The last segment of a robot thumb, 40 a year. A tendon curls it and an elastic cord straightens it. It touches people and light objects indoors.

Datum: its joint axis; thumb straight, pointing down.
- Segment above: ends in a ball of 8.8 mm radius on the axis, with a slot 6.6 mm wide and a fixed 2 mm steel pin.
- Stop: a ledge in the slot, 2.6 mm to the palm side of the centreline, 5.2 to 8.5 mm above the axis, must stop the tip when straight.
- Curl: 79 degrees toward the palm.
- Tendon, 0.5 mm wire rope: arrives 5 mm to the palm side, 1.6 mm off the middle. Cord, 1 mm: the same on the opposite side. Both end here in crimps under 2 mm across.
- Force at the tip: 10 N.
- Length below the axis: up to 28 mm. No sharp edges.

A rounded finger end, a hinge tongue, a stop and two blind holes in one small piece suit sintered PA12: no tool, and no assembly.

The outside is a cone between two balls, 9 mm radius at the joint and 7.5 at the tip, 25 mm long from the axis. Its root is hollowed to 9.2 mm radius, 0.4 mm clear of the ball above, and cut away on the palm side for the 79 degree curl.

The tongue is 6 mm thick, 0.3 mm free on each side. Its end is rounded to 4.5 mm, so the cord wraps round it as the tip curls and keeps a lever of about 5 mm. The tendon runs straight across the inside of the bend: its lever is 5 mm with the thumb straight and grows to about 9 mm at full curl. A 10 N push at 25 mm then needs at most 50 N in the tendon. The pin presses with at most 60 / (2 × 6) = 5 MPa.

A heel above the pin meets the ledge with 0.1 mm of play. The crimps are bonded in 2 mm holes, about 8 mm deep.

Left plain, the rim round the joint would have an edge of about 74 degrees on the palm side, too sharp for a part that touches people. Its outer edge is therefore rounded to 0.5 mm all the way round. Where the rim steps down to the palm side its corners have a radius of 1.5 mm, so the rounding runs on without a break.

The model, in FreeCAD:

```python
"""Thumb tip."""

import math
import FreeCAD as App
import Part
from FreeCAD import Vector

X, Y, Z = Vector(1, 0, 0), Vector(0, 1, 0), Vector(0, 0, 1)
sin, cos = (lambda degrees, f=f: f(math.radians(degrees)) for f in (math.sin, math.cos))
PHALANX = {"proximal": 46, "middle": 28, "tip": 25, "thumb": 27}
FINGER_R = 8.8
TONGUE = 3
FINGER_GAP = 0.4
FINGER_PIN = 2
TENDON_R = 5
THUMB_CURL = (0.88,)  # full curl of this joint as a share of 90 degrees: 79 degrees
TENDON_Y = 1.6
HEEL = 2.5
RIM_R = 0.5  # rounding of the rim's outer edge, which people touch
RIM_CORNER = 1.5  # where the rim steps down to the palm side


def lobe(radius, reach, width, y0, y1):
    """A disc that runs out on tangents to a straight end, toward -z, from y0 to y1."""
    half = width / 2
    angle = math.degrees(math.atan2(-reach, half) + math.acos(radius / math.hypot(reach, half)))
    u, v = radius * cos(angle), radius * sin(angle)
    right, left = Vector(u, y0, v), Vector(-u, y0, v)
    arc = Part.Arc(right, Vector(0, y0, radius), left).toShape()
    end = Part.makePolygon([left, Vector(-half, y0, -reach), Vector(half, y0, -reach), right])
    return Part.Face(Part.Wire([arc] + end.Edges)).extrude(Y * (y1 - y0))


def capsule(top, bottom, length):
    """A cone between two balls, from the origin down z."""
    lean = math.degrees(math.asin((top - bottom) / length))

    def on_ball(radius, z, angle):
        return Vector(radius * cos(angle), 0, z + radius * sin(angle))

    start, end = Vector(0, 0, top), Vector(0, 0, -length - bottom)
    upper, lower = on_ball(top, 0, -lean), on_ball(bottom, -length, -lean)
    profile = Part.Wire([
        Part.Arc(start, on_ball(top, 0, 45), upper).toShape(),
        Part.LineSegment(upper, lower).toShape(),
        Part.Arc(lower, on_ball(bottom, -length, -45), end).toShape(),
        Part.LineSegment(end, start).toShape(),
    ])
    face = Part.Face(profile).rotated(Vector(), Z, 140)
    return face.revolve(Vector(), Z, 360)


def above_rim(curl):
    """The room above a segment's rim, which steps down on the palm side for the curl."""
    reach, c, s = FINGER_R + FINGER_GAP + 0.3, cos(90 * curl), sin(90 * curl)
    corners = [(-reach * c, -reach * s), (-5.5 * c / s, -5.5)]
    points = [(20, 20), (-20, 20), (-reach * c - 20 * s, 20 * c - reach * s), *corners, (20, -5.5), (20, 20)]
    room = Part.Face(Part.makePolygon([Vector(x, -20, z) for x, z in points])).extrude(Y * 40)
    edges = [e for e in room.Edges
             if any((e.CenterOfMass - Vector(x, 0, z)).Length < 1e-4 for x, z in corners)]
    return room.makeFillet(RIM_CORNER, edges)


def finger_tongue(part):
    """Hollows a segment's root round the ball before it, and leaves a tongue."""
    part = part.cut(Part.makeSphere(FINGER_R + FINGER_GAP, Vector(), Y))
    tongue = lobe(TENDON_R - 0.5, 11, 7, -TONGUE, TONGUE)
    heel = Part.makeBox(2 * HEEL, TONGUE - 0.5, 7.8, Vector(-HEEL, 0.5, 0))
    part = part.fuse(tongue.fuse(heel).removeSplitter())
    return part.cut(Part.makeCylinder((FINGER_PIN + 0.25) / 2, 40, Vector(0, -20, 0), Y))


def make_fingertip(curl):
    part = capsule(FINGER_R + 0.2, 7.5, PHALANX["tip"] - 7.5)
    part = part.cut(above_rim(curl))
    rim = [e for e in part.Edges if e.BoundBox.ZMin > -10 and not isinstance(e.Curve, (Part.Line, Part.LineSegment))]
    part = part.makeFillet(RIM_R, rim)  # the rim's outer edge, while the root is still solid
    part = finger_tongue(part)
    for x, y in [(-TENDON_R, TENDON_Y), (TENDON_R, -TENDON_Y)]:
        part = part.cut(Part.makeCylinder(1, 10, Vector(x, y, -16)))  # the crimps of tendon and cord are bonded here
    return part


result = make_fingertip(*THUMB_CURL)
Part.show(result)
```
